On the sliding carriage of a drill rig, the rotary head is bolted to two steel blocks. Each block needs a brace behind it.

- The block is 320 mm long in the feed direction and 75.5 mm high. It is welded to the top of the carriage plate.
- The brace joins the block's rear face and the plate's top.
- The plate runs on for 302 mm behind the block.
- The head is lowered on to the block from above, and its foot starts only 3 mm from the block's rear face, so nothing may rise above the block's top.
- When the rig pulls at full force, each block takes 77.5 kN along the feed, acting 225 mm above the plate.
- The load reverses with every stroke.
- 240 braces are needed a year.

The 77.5 kN acting 225 mm up tips each block with 17.5 kN m. Over the block's own 320 mm, that is a force of about 55 kN lifting or pressing at each end, concentrated in a short weld.

A brace 170 mm long stretches the base to 490 mm and brings the force down to about 36 kN. It stays well inside the 302 mm of plate behind the block.

It is a flat triangle of 20 mm S355, laser-cut with nothing to machine. It is as high as the block, 75.5 mm, so it backs the rear face right up to the top without standing in the foot's way. Both points are cut blunt at 12 mm. A sharp tip would melt away in welding and leave a notch just where the reversing load enters.

The corner between block and plate is cropped by 15 mm at 45 degrees, which the laser does in the same cut. A square corner would land on the weld along the block's rear end, and a bead with 10 mm legs would hold the brace about that far off its seat. The crop clears that bead by about 3.5 mm, and leaves 60.5 mm of the brace to weld to the block and 155 mm to the plate.

CAD program (CadQuery, mm):

```python
"""Rear gusset."""

import cadquery as cq

LUG_T = 20
WEB_W = (-120, 45)
RAIL_H = 39
RAIL_STOCK = 0.5
RAIL_UNDER = WEB_W[1] + RAIL_STOCK
RAIL_TOP = RAIL_UNDER + RAIL_H
CARRIAGE_T = 50
LINER_T = 10
CARRIAGE_W = RAIL_TOP + LINER_T
GUSSETS = {"rear": 170, "front": 220}
SPINDLE_W = 370
CASE_FOOT_Y = (-150, -40)
SADDLE_H = SPINDLE_W + CASE_FOOT_Y[0] - CARRIAGE_W - CARRIAGE_T
WELD_CROP = 15  # clears the weld along the block's rear end

length = GUSSETS["rear"]

result = (
    cq.Workplane("XY")
    .polyline([(WELD_CROP, 0), (length, 0), (length, 12), (12, SADDLE_H), (0, SADDLE_H), (0, WELD_CROP)])
    .close()
    .extrude(LUG_T)
)
```
